- The link carries 52 A at 200 V DC, continuously, from a converter's bar to the bar of the tester below it.
- Datum: the common plane of both rear panels, and the top face of the lower bar. Both bars are 12 mm wide.
- Lower bar: M5 thread 42 behind the panels; the bar ends at 50.
- Upper bar: top face 133.35 higher; M5 thread 14 behind the panels; the bar ends at 22.
- The screws have washers 11 across and go in from above.
- The other pole's link stands beside it at 26 pitch. A plastic guard's inner faces are 58 behind the panels and 10 to the outer side of the link's centre line.
- It is taken off whenever a unit is exchanged.
- Indoor air, 0 to 40 °C. 960 a year.

Both joints are level faces screwed from above, one higher and nearer the panels. A strip with two bends reaches both: a foot on the upper bar, a drop behind its end, and a foot on the lower bar.

I use ETP copper, 12 x 3, laser-cut, folded and tinned so that the joints stay good when reopened. The full section carries 52 / 36 = 1.4 A/mm². Beside a 5.5 hole 19.5 mm² remains, or 2.7 A/mm², over a few millimetres only.

The drop stands 25 behind the panels, 3 clear of the upper bar's end. That leaves flats of 15 and 19 mm for the 11 mm washers. The lower foot ends level with its bar, 8 inside the guard.

At 12 wide the link covers the bars exactly and leaves 14 mm of air to the other pole.

The part in OpenSCAD (millimetres):

```openscad
// Bus link.

$fn = 96;

CLEAR_5 = 5.5;  // clearance hole for M5
U = 44.45;
BAR_W = 12;
BUS_LINK_T = 3;
// behind the rear panels
TAB_SHORT = 14;
TAB_LONG = 42;
TAB_END = 8;  // from a thread's centre to its bar's end
LINK_START = 7;
LINK_DROP = 25;

rise = 3 * U;
bend_r = BUS_LINK_T;  // inner radius
eps = 0.1;

// Points of an arc about c, from angle a to angle b.
function arc(c, r, a, b, n = $fn / 4) =
    [for (i = [0:n]) c + r * [cos(a + (b - a) * i / n), sin(a + (b - a) * i / n)]];

// Section of the folded sheet, in (y, z).
module folded(t, r) {
    top = [LINK_DROP - r, rise - r];
    bottom = [LINK_DROP + t + r, t + r];
    polygon(concat(
        [[LINK_START, rise]],
        arc(top, r, 90, 0),
        arc(bottom, r + t, 180, 270),
        [[TAB_LONG + TAB_END, 0], [TAB_LONG + TAB_END, t]],
        arc(bottom, r, 270, 180),
        arc(top, r + t, 0, 90),
        [[LINK_START, rise + t]]
    ));
}

difference() {
    rotate([90, 0, 90])
        linear_extrude(BAR_W, center = true)
            folded(BUS_LINK_T, bend_r);
    for (y = [TAB_SHORT, TAB_LONG])
        translate([0, y, -eps])
            cylinder(d = CLEAR_5, h = rise + BUS_LINK_T + 2 * eps);
}
```
